You are designing the last gear of a travel drive, the one on the wheel axle. It must give a ratio of 28:72 with a hardened spur pinion of 28 teeth, module 1, 20° pressure angle, at 50 mm centre distance.

Datum is the face of the axle's collar, against which the gear is pressed. From there the axle's seat is 24.04 mm in diameter, with a 6 mm wide parallel key that stands 2.4 mm proud, from 1 to 15 mm. The pinion's teeth cover this whole length. The cover's inner face is at 16 mm, and the cavity round the axle is 76 mm in diameter.

Torque is 13 N m steady and 39 N m at peak, in both directions, at up to 550 rpm. The case is greased and closed, and should not need opening for wear. 300 a year.

The centre distance and module fix 72 teeth on a 72 mm pitch circle; the tip circle of 74 mm clears the cavity by 1 mm all round. I choose a face width of 14 mm, which leaves 2 mm to the cover.

At peak the tooth force is 39 / 0.036 = 1.1 kN. With a form factor of about 0.43, the root stress is 1100 / (14 × 1 × 0.43) = 180 MPa, modest for a case-hardened tooth. The hard surface is there for wear against a hard pinion: 16MnCr5, 60 HRC, 0.4 mm deep.

The blank is a plain disc, turned, broached and hobbed, then hardened, with the bore ground last. The 24 mm bore presses onto the 24.04 mm seat, and a 6 mm keyway backs up the fit. The keyway has 0.3 mm of room over the key, so the key doesn't push the gear off centre. Chamfers of 0.5 mm lead the bore onto the axle.

The part in CadQuery (millimetres):

```python
"""Axle gear. The axle lies along y; its collar's face is at y = -64, and the cover lies toward -y."""

import math
import cadquery as cq

AXLE_BODY_D = 24
GEAR_MODULE = 1
GEAR_BACKLASH = 0.08
AXLE_TEETH = 72
SECOND_STAGE_Y = (-78, -64)
AXLE_KEY_WIDTH = 6


def polar(radius, angle):
    return (radius * math.cos(math.radians(angle)), radius * math.sin(math.radians(angle)))


def spur_gear(workplane, teeth):
    """Involute teeth of 20 degrees that reach just past their blank."""
    r = GEAR_MODULE * teeth / 2
    base, root, tip = r * math.cos(math.radians(20)), r - 1.25 * GEAR_MODULE, r + 1.1 * GEAR_MODULE

    def involute(radius):
        angle = math.acos(base / radius)
        return math.tan(angle) - angle

    def spot(k, side, radius):
        half = math.pi / 2 / teeth - GEAR_BACKLASH / 2 / r + involute(r) - involute(radius)
        return polar(radius, k * 360 / teeth + side * math.degrees(half))

    sketch = workplane.moveTo(*spot(0, -1, root))
    for k in range(teeth):
        if k > 0:
            sketch = sketch.lineTo(*spot(k, -1, root))
        sketch = (
            sketch.threePointArc(spot(k, -1, r), spot(k, -1, tip))
            .lineTo(*spot(k, 1, tip))
            .threePointArc(spot(k, 1, r), spot(k, 1, root))
        )
    return sketch.close()


def keyway_reach(shaft, key):
    return shaft / 2 + 0.4 * key + 0.3


def gear_blank(teeth):
    return GEAR_MODULE * (teeth + 2)


width = SECOND_STAGE_Y[1] - SECOND_STAGE_Y[0]
# The XZ workplane extrudes towards -y, so it sits on the high end of the gear
end = cq.Workplane("XZ", origin=(0, SECOND_STAGE_Y[1], 0))

# Blank, with both ends of the bore chamfered
blank = (
    end.circle(gear_blank(AXLE_TEETH) / 2)
    .circle(AXLE_BODY_D / 2)
    .extrude(width)
    .edges("%CIRCLE")
    .edges(cq.selectors.RadiusNthSelector(0))
    .chamfer(0.5)
)

teeth = spur_gear(end, AXLE_TEETH).extrude(width)

reach = keyway_reach(AXLE_BODY_D, AXLE_KEY_WIDTH)
keyway = end.center(reach / 2, 0).rect(reach, AXLE_KEY_WIDTH).extrude(width)

result = blank.intersect(teeth).cut(keyway)
```
